A pump motor and a circuit board hang under the plastic roof of a sealed, submerged box. The part leads their heat into that roof.

- Datum: on the roof's inner face, x and y along it, mm; the roof's middle is at (0, 13).
- Roof: 3 mm of glass-filled PP, water at up to 35 °C above it.
- Motor: 66 mm face centred at (0, 24), losing about 27 W. Four M4 screws on a radius of 22, at 45° to the axes. A collar of the roof, 26 across, stands 1.9 down round its shaft, and the motor's face must clear it.
- Board: 84 by 90, centred at (80, 13), with a soft pad under it. Screws of 2.9 at (80 ± 36, 13 ± 25).
- Free roof: x = −60 to 126, y = −36 to 62.
- Dry air inside. 20,000 a year.

The plastic roof is the bottleneck. Under the motor's face alone, about 2,800 mm² of 3 mm plastic (0.3 W/m K) would need some 95 K to pass 27 W. A metal plate of about 8,400 mm² brings that down to 32 K at best, and serves the board as well.

- Aluminium 5052 conducts well and stamps cleanly; holes and outline come from one die.
- At 2 mm the plate is just thicker than the 1.9 mm collar, so the motor clamps on the plate and not on the collar.
- It is 152 mm long and 60 mm wide, stepped by 11 mm between motor and board, since the two don't lie in line.
- The collar's hole is 26.2 mm. Motor screws have 4.5 mm holes and board screws 3.2 mm.
- Tumbling takes off the burrs, which would hold the plate off the roof or cut the pad.

The model, in CadQuery:

```python
"""Heat plate. Spreads the heat of board and pump motor over the water-cooled roof.

x and y are the brief's; z = 0 is the face toward motor and board, and z = 2 lies against the roof.
"""

import math
import cadquery as cq

SMALL_CLEAR = 3.2
PUMP_Y = 24
MOTOR_BOLT_R = 22
PUMP_COLLAR = 26
PLATE = 2
MAIN_BOARD, MAIN_BOARD_AT, MAIN_BOARD_HOLES = (84, 90), (80, 13), (36, 25)
SIDES = (1, -1)  # signs of the board screws' offsets from its centre


def polar(r, angle):
    return r * math.cos(math.radians(angle)), r * math.sin(math.radians(angle))


MAIN_BOARD_SCREWS = [(MAIN_BOARD_AT[0] + i * MAIN_BOARD_HOLES[0], MAIN_BOARD_AT[1] + j * MAIN_BOARD_HOLES[1]) for i in SIDES for j in SIDES]
PUMP_BOLTS = [polar(MOTOR_BOLT_R, angle) for angle in (45, 135, 225, 315)]


def heat_plate_outline():
    x, y = MAIN_BOARD_AT[0] + MAIN_BOARD[0] / 2, MAIN_BOARD_AT[1]
    return [(-30, PUMP_Y - 30), (20, PUMP_Y - 30), (34, y - 30), (x, y - 30), (x, y + 30), (34, y + 30), (20, PUMP_Y + 30), (-30, PUMP_Y + 30)]


plate = (
    cq.Workplane("XY")
    .polyline(heat_plate_outline())
    .close()
    .extrude(PLATE)
    # the corners of the waist, then the pump end, then the board end
    .edges("|Z and (not <X) and (not >X)")
    .fillet(8)
    .edges("|Z and <X")
    .fillet(12)
    .edges("|Z and >X")
    .fillet(4)
)

plate = (
    plate.faces(">Z")
    .workplane(origin=(0, 0, PLATE))
    .pushPoints([(0, PUMP_Y)])
    .hole(PUMP_COLLAR + 0.2)
    .pushPoints([(x, PUMP_Y + y) for x, y in PUMP_BOLTS])
    .hole(4.5)
    .pushPoints(MAIN_BOARD_SCREWS)
    .hole(SMALL_CLEAR)
)

result = plate
```
